Lid over the spur train of a robot hand's joint unit. Datum: output axis, z outward, millimetres. The body's face is at z 6.2, outline x −7.5 to 26.5, y ±9.8.

- Output bearing: 11 outside, z 6.95 to 9.45, up to 420 N radial.
- Pinion bushes, 2.4 outside, 1.5 long, starting at: A (7.21, 2.07) z 7.7; B (11.54, −2.91) z 9; C (14.74, 2.86) z 9.
- Wheels: 11.1 diameter on B, up to z 7.5; 9.9 on C, up to 8.8. Motor pinion: 3.24 at (19.65, −0.58), up to 9.3.
- Body dowels: 2.5, standing 2.4 proud, at (3.2, −7.7) and (21.4, 7.7).
- M1.6 screws: (−5.1, ±7.6), (24.5, ±7.6).
- Moving parts turn above z 10.25, over the whole cover up to x 8.
- A side plate rests at z 10.25 from x 22.5.
- Height limit: z 13.75, where a sheet guard lies on most units; on the others a yoke turns above z 14.05.
- Greased inside. 1,600 a year.

Four shafts must line up with the body, so I mill the cover from 6061 and finish every seat in one clamping from the seam side.

Round the output the cover stops at z 10, under the moving parts. The bushes on B and C end at 10.5, so from x 8.5 a hump rises to 13.75. It is hollowed to 12.7, which leaves a roof of about 1 mm and gives the motor pinion its room. At x 22.4 the hump ends in a ledge at 10.25 for the side plate.

The wheel on B reaches to 1.1 mm from axis A. A bush at the seam would be cut by that wheel's pocket, so bush A sits above the pocket's floor. Bush seats are 2.38, a 0.02 press. Dowel holes are 2.52, so the lid slides on.

The bearing seat sees 420 N / (11 x 2.5) = 15 MPa, and a 0.6 mm lip stops the bearing. The two screws by the output sit in notches at z 7.4, so their 1.6 mm heads stay below the moving parts.

The model, in FreeCAD:

```python
"""Gear cover."""

import math
import FreeCAD as App
import Part
from FreeCAD import Vector

THREADS = {1.6: (0.35, 1.8, 3, 1.5, 3.4), 2: (0.4, 2.2, 3.8, 1.5, 4.2), 2.5: (0.45, 2.8, 4.5, 2, 5), 3: (0.5, 3.4, 5.5, 2.5, 6), 4: (0.7, 4.3, 7, 2.5, 7.3)}
SMALL = 1.6
LEAD_IN = 0.3
NEAR, FAR, HALF = -7.5, 26.5, 9.8
NOSE_R, TAIL_R = 3, 1
SEAM, TOP = 6.2, 13.75
GEAR_FACE = 10
GEAR_LEDGE = 10.25
HUMP_FROM, HUMP_TO, HUMP_R = 8.5, 22.4, 6
SCREW_Y, NOSE_SCREW_X, LEDGE_SCREW_X = 7.6, -5.1, 24.5
NOSE_SCREWS = [(NOSE_SCREW_X, side * SCREW_Y) for side in (1, -1)]
LEDGE_SCREWS = [(LEDGE_SCREW_X, side * SCREW_Y) for side in (1, -1)]
NOTCH_Z, NOTCH_R = 7.4, 1.8
MODULE = 0.3
SHIFT = 0.55
TOPPING = 0.15
STAGES = ((41, 9), (36, 8), (36, 8), (32, 8))  # teeth of the wheel and of its pinion
STAGE_ANGLES = (16, -49, 61, -35)  # from each wheel to the pinion that drives it
PIVOT_BUSH, PIVOT_SEAT = (1.5, 2.4, 1.5), 2.38  # bore, outside, length
BUSH_FACES = ((0.4, 7.7), (0.4, 9), (SEAM, 9))  # under and over each pinion; each upper bush lies above the next wheel's room
REAM_STOCK, SEAT_RELIEF, SEAT_LEAD = 0.2, 0.5, 0.2  # a blind seat is drilled smaller and deeper than it is reamed
DOWEL_PROUD = 2.4
DOWEL_BORE = 2.52
GEAR_DOWELS = [(3.2, -7.7), (21.4, 7.7)]
END_PLAY = 0.1
TIP_ROOM = 0.15
AXLES = [(0, 0)]
for teeth, angle in zip(STAGES, STAGE_ANGLES):
    centres = MODULE * sum(teeth) / 2
    AXLES.append((AXLES[-1][0] + centres * math.cos(math.radians(angle)), AXLES[-1][1] + centres * math.sin(math.radians(angle))))
UPPER_BEARING, UPPER_BEARING_Z = (7, 11, 2.5), 6.95  # bore, outside, width
HUMP_HOLLOW = 12.7


def outline(*corners):
    """A polygon; a corner's third number is its radius."""
    points = [Vector(c[0], c[1], 0) for c in corners]
    bends = []  # start, middle and end of each corner's arc, or the sharp corner alone
    for i, (x, y, *radius) in enumerate(corners):
        p = points[i]
        if not radius:
            bends.append((p,))
            continue
        r = radius[0]
        before = (points[i - 1] - p).normalize()
        after = (points[(i + 1) % len(points)] - p).normalize()
        half = before.getAngle(after) / 2
        reach = r / math.tan(half)
        middle = p + (before + after).normalize() * (r / math.sin(half) - r)
        bends.append((p + before * reach, middle, p + after * reach))
    edges = []
    for i, bend in enumerate(bends):
        edges.append(Part.LineSegment(bends[i - 1][-1], bend[0]).toShape())
        if len(bend) == 3:
            edges.append(Part.Arc(*bend).toShape())
    return Part.Face(Part.Wire(edges))


def both_sides(*corners):
    """An outline that is symmetric about the x axis."""
    return outline(*corners, *[(x, -y, *radius) for x, y, *radius in reversed(corners)])


def discs(d, *centres):
    return Part.makeCompound([Part.Face(Part.Wire(Part.makeCircle(d / 2, Vector(x, y, 0)))) for x, y in centres or [(0, 0)]])


def oblong(width, a, b):
    a, b = Vector(*a, 0), Vector(*b, 0)
    along = (b - a).normalize() * (width / 2)
    across = Vector(-along.y, along.x, 0)
    return Part.Face(Part.Wire([
        Part.LineSegment(a - across, b - across).toShape(),
        Part.Arc(b - across, b + along, b + across).toShape(),
        Part.LineSegment(b + across, a + across).toShape(),
        Part.Arc(a + across, a - along, a - across).toShape(),
    ]))


def pad(sketch, z0, z1):
    """An extrusion between two heights."""
    return sketch.translated(Vector(0, 0, z0)).extrude(Vector(0, 0, z1 - z0))


def clear(thread):
    return THREADS[thread][1]


def lead_in(d, mouth, out=(0, 0, 1)):
    """The cone that chamfers a bore's mouth"""
    return Part.makeCone(d / 2 + LEAD_IN, d / 2 - LEAD_IN, 2 * LEAD_IN, Vector(*mouth), Vector(*out) * -1)


def seat_drill(d):
    return round(d - REAM_STOCK, 1)


def reamed_seat(d, at, mouth, floor):
    """A blind reamed hole up along z, with a spotted mouth and a shoulder to stop on"""
    r, relief, depth, sink = d / 2, seat_drill(d) / 2, floor - mouth, SEAT_LEAD / math.tan(math.radians(59))
    spot = Part.makeCone(r + SEAT_LEAD, r, sink, Vector(*at, mouth))
    bore = Part.makeCylinder(r, depth - sink, Vector(*at, mouth + sink))
    end = Part.makeCylinder(relief, SEAT_RELIEF, Vector(*at, floor))
    return spot.multiFuse([bore, end])


def shift_of(teeth):
    """Pinions are shifted out until they are free of undercut, wheels in."""
    return SHIFT if teeth < 17 else -SHIFT


def tip_diameter(teeth):
    """Pinions are topped, to keep a land on their teeth."""
    return MODULE * (teeth + 2 + 2 * shift_of(teeth) - 2 * TOPPING * (shift_of(teeth) > 0))


def case_outline():
    return both_sides((NEAR, HALF, NOSE_R), (FAR, HALF, TAIL_R))


def hump_outline():
    return both_sides((HUMP_FROM, HALF, HUMP_R), (HUMP_TO, HALF))


def ledge_outline():
    return both_sides((HUMP_TO, HALF), (FAR, HALF, TAIL_R))


def notch_outline(side):
    x, y = NOSE_SCREW_X + NOTCH_R, SCREW_Y - NOTCH_R
    return outline((x, side * y, NOTCH_R), (x, side * HALF, NOTCH_R), (0, side * HALF), (0, side * (HALF + 1)),
                   (NEAR - 1, side * (HALF + 1)), (NEAR - 1, side * y))


def wheel_room(stage):
    return discs(tip_diameter(STAGES[stage][0]) + 2 * TIP_ROOM, AXLES[stage])


COVER_SEATS = [(PIVOT_SEAT, axle, high if k else SEAM, high + PIVOT_BUSH[2]) for k, (axle, (_, high)) in enumerate(zip(AXLES[1:], BUSH_FACES))]
COVER_SEATS += [(DOWEL_BORE, at, SEAM, SEAM + DOWEL_PROUD + END_PLAY) for at in GEAR_DOWELS]

cover = pad(case_outline(), SEAM, GEAR_FACE)
cover = cover.fuse(pad(hump_outline(), GEAR_FACE, TOP)).removeSplitter()
cover = cover.fuse(pad(ledge_outline(), GEAR_FACE, GEAR_LEDGE)).removeSplitter()

pockets = [pad(notch_outline(side), NOTCH_Z, TOP) for side in (1, -1)]
# Rooms of the gears, the hump's hollow, and the seats of bearing, bushes and dowels
pockets.append(pad(wheel_room(2), SEAM, BUSH_FACES[0][1]))
for room in (wheel_room(3), oblong(4, *AXLES[2:4])):
    pockets.append(pad(room, SEAM, BUSH_FACES[2][1]))
hollow = [(14, 1 - HALF), (21.5, 1 - HALF), (21.5, 4.2), (17.5, HALF - 1), (12.6, HALF - 1), (12.6, 5.4), (17.2, 5.4, 2.4), (17.2, 0.3), (14, 0.3, 1.55)]
pockets.append(pad(outline(*[(*corner, 1.6) for corner in hollow]), SEAM, HUMP_HOLLOW))
pockets.append(pad(discs(UPPER_BEARING[1]), SEAM, UPPER_BEARING_Z + UPPER_BEARING[2]))
pockets.append(pad(discs(UPPER_BEARING[1] - 1.2), SEAM, TOP))
pockets.append(lead_in(UPPER_BEARING[1], (0, 0, SEAM), (0, 0, -1)))
for seat in COVER_SEATS:
    pockets.append(reamed_seat(*seat))
pockets.append(pad(discs(clear(SMALL), *NOSE_SCREWS, *LEDGE_SCREWS), SEAM, TOP))

for pocket in pockets:
    cover = cover.cut(pocket)

result = cover.removeSplitter()
Part.show(result)
```
